Job: carry a robot's hand on its wrist joint, gripping the joint's servo from both sides.

The datum is the pitch axis. The servo's horn and an idler present flat faces 42 mm apart. The idler can be pushed in by 0.4 mm to let a bracket pass, and its screws then draw it out against the bracket. Each has eight M2 threads on a 16 mm circle, and an 8 mm boss or cap in the centre standing up to 3 mm proud. The bracket has to go on from the front, past these bosses, with the servo already mounted.

The hand's mounting plates seat on a plane 30 mm in front of the axis, with four M2 screws entering from the hand's side at ±18 mm along the axis and ±8 mm across it. The servo, 35.6 mm high, ends 12 mm in front of the axis; travel is ±100°.

Full payload puts 0.72 N m on the joint; servo stall is 2.5 N m. Dry rooms, 500 pieces a year.

A U-bracket of 2 mm 5052 aluminium grips both faces. It is laser-cut and bent with a 2 mm inside radius, then drilled, tapped and anodised black.

The legs stand 42 mm apart and are 24 mm wide. Each ends in an open notch 8.4 mm wide, so the bracket slides over the bosses from the front. An open end leaves room for five of the eight screws on each side. At stall the horn's five carry 2.5 / (5 × 0.008) = 62 N each.

The web's inner face is 28 mm from the axis, and still clears the servo by over 7 mm at 100°. Its four M2 holes are tapped, so no nuts are needed inside the U.

Two 10 × 4.2 mm slots in each leg lighten it and keep off the bend. Through a slot a leg has 2 × (24³ − 10³) / 12 = 2,137 mm⁴, so the horn's leg sees 14 MPa at stall. The web has an 8 mm bore, and each leg two 1.6 mm holes.

The model, in build123d:

```python
"""Wrist bracket. The web's outer face lies on z = 0 and the legs stand up; the pitch axis runs along x at z = 30."""

import math
from types import SimpleNamespace as Sizes
from build123d import *

SHEET, BEND_R = 2, 2  # 5052 aluminium
CLEAR = {2: 2.4, 2.5: 2.9, 3: 3.4}  # clearance holes, ISO 273 medium
MEDIUM = Sizes(nose=12, tail=38.6, half=17.8, body=11.6, body_end=32.4, corner=5.5, tab=14.5, cover=17.75, face=21,  # Dynamixel MX-28
               side=15, side_holes=(4, -13, -30), end=35.8, end_holes=8.5, bay=10,
               horn=22, circle=16, thread=2, screw=4, boss=8, centre=2.5, spline=6, teeth=24)
INDEX_R = 7.8
WRIST_BRACKET = Sizes(servo=MEDIUM, reach=30, half=12, tip=10.8, slot=(4.2, 10), slots=(14.5, 21.5), pins=(18.7, 8), marks=())  # slots kept off the bend
CHEEK_PAST, CHEEK_TAPER, CHEEK_CORNER, NOTCH_GAP, SLOT_R, PIN_HOLE = 3, 12, 1.5, 0.2, 1, 1.6
STACK_BORE = 8
FORK_HOLES = (36, 16)


def polar(radius, angle):
    return radius * math.cos(math.radians(angle)), radius * math.sin(math.radians(angle))


def corners(width, height):
    return [(x * width / 2, y * height / 2) for x in (-1, 1) for y in (-1, 1)]


def both_sides(half):
    """A closed outline from its right half, listed from the bottom up."""
    return [*half, *((-x, y) for x, y in reversed(half))]


def cheek_holes(s):
    """The five horn screws that a bracket's cheek takes; x points to the web."""
    return [polar(s.circle / 2, angle) for angle in range(-90, 91, 45)]


def cheek_pin_holes(b):
    """The small holes in a bracket's cheek; x points to the web."""
    return [(b.pins[0], y * b.pins[1]) for y in (-1, 1)] + [polar(INDEX_R, angle) for angle in b.marks]


def channel(inside, height, plane):
    """The section of a bent U, `inside` wide between its legs."""
    with BuildSketch(plane) as section:
        Rectangle(inside + 2 * SHEET, height, align=(Align.CENTER, Align.MIN))
        fillet(section.vertices().group_by(Axis.Y)[0], BEND_R + SHEET)
        with Locations((0, SHEET + height)):
            RectangleRounded(inside, 2 * height, BEND_R, mode=Mode.SUBTRACT)
    return section.sketch


def cheek(b):
    """A hinge bracket's cheek, with the notch that takes the horn's boss."""
    s, end = b.servo, b.reach + CHEEK_PAST
    with BuildSketch(Plane.YZ) as outline:
        Polygon(*both_sides([(b.half, 0), (b.half, end - CHEEK_TAPER), (b.tip, end)]), align=None)
        with Locations((0, end)):
            SlotCenterToCenter(2 * CHEEK_PAST, s.boss + 2 * NOTCH_GAP, rotation=90, mode=Mode.SUBTRACT)
        fillet(outline.vertices().group_by(Axis.Y)[-1], CHEEK_CORNER)
        with Locations([(0, b.reach - at) for at in b.slots]):
            RectangleRounded(b.slot[1], b.slot[0], SLOT_R, mode=Mode.SUBTRACT)
        with Locations([(y, b.reach - x) for x, y in cheek_holes(s)]):
            Circle(CLEAR[s.thread] / 2, mode=Mode.SUBTRACT)
        with Locations([(y, b.reach - x) for x, y in cheek_pin_holes(b)]):
            Circle(PIN_HOLE / 2, mode=Mode.SUBTRACT)
    return outline.sketch


def hinge_bracket(b):
    with BuildPart() as bracket:
        extrude(channel(2 * b.servo.face, b.reach + CHEEK_PAST, Plane.XZ), b.half, both=True)
        extrude(cheek(b), b.servo.face + SHEET, both=True, mode=Mode.INTERSECT)
    return bracket.part


with BuildPart() as bracket:
    add(hinge_bracket(WRIST_BRACKET))
    with BuildSketch():
        Circle(STACK_BORE / 2)
        with Locations(corners(*FORK_HOLES)):
            Circle(2 / 2)  # M2
    extrude(amount=SHEET, mode=Mode.SUBTRACT)

result = bracket.part
```
